- Sits between a spring and the 12 mm steel ball that carries a robot's nose. The ball turns against it all the time.
- Datum: the top of the ball on a flat floor, heights upward.
- It slides in a round well of ABS whose mouth is at 2 and whose roof is at 11.2. The bore is 8.4 mm at the mouth and 8.2 mm at the roof.
- Spring: 5 mm outside, 11.5 mm long when free, 0.085 N/mm. It bears on the roof, round a post 1.2 mm long.
- On a flat floor the spring should push with about 0.13 N.
- The ball rises 3 mm, then must meet a solid stop that survives a fall from 850 mm. It can also drop 0.7 mm.
- No grease; dust and fluff. 20,000 a year.

A force of 0.13 N means the spring is squeezed by 0.13/0.085 = 1.5 mm, to a length of 10 mm. The well leaves 11.2 mm above the ball, so the end wall between ball and spring is 1.2 mm thick.

The rest is a cup, open upward, with the spring inside it. That saves height and gives the plunger length to guide itself. At 8.2 mm long, its rim meets the roof after exactly 3 mm. In a fall the load then runs through the rim into the roof, and the spring is never crushed solid.

It is moulded in acetal, which slides dry on both steel and ABS. The outside is 8 mm at the rim and slightly less at the ball, which leaves at least 0.2 mm on the diameter in the narrowest part of the well. The bore starts at 5.6 mm, free of the spring. The edge at the ball end is rounded.

CAD program (CadQuery, mm):

```python
"""Castor plunger, drawn upside down: its end on the ball lies at z = 0, its open rim at z = -8.2. SPRING_Z and WELL_Z are heights over the floor, 12 mm below the brief's datum."""

import cadquery as cq

RIB_DRAFT = 0.6
BALL_D = 12
BALL_RISE = 3
PLUNGER_D = 8
PLUNGER_WALL = 1.2
SPRING_L = 10
SPRING_Z = BALL_D + PLUNGER_WALL
WELL_Z = SPRING_Z + SPRING_L  # roof of the plunger's well
PLUNGER_L = WELL_Z - BALL_RISE - BALL_D

rim = cq.Workplane("XY", origin=(0, 0, -PLUNGER_L))

well = rim.circle(PLUNGER_D / 2 - PLUNGER_WALL).extrude(PLUNGER_L - PLUNGER_WALL, taper=RIB_DRAFT)

plunger = (
    rim.circle(PLUNGER_D / 2)
    .extrude(PLUNGER_L, taper=RIB_DRAFT)
    .faces(">Z")
    .edges()
    .fillet(0.6)
    .cut(well)
)

result = plunger
```
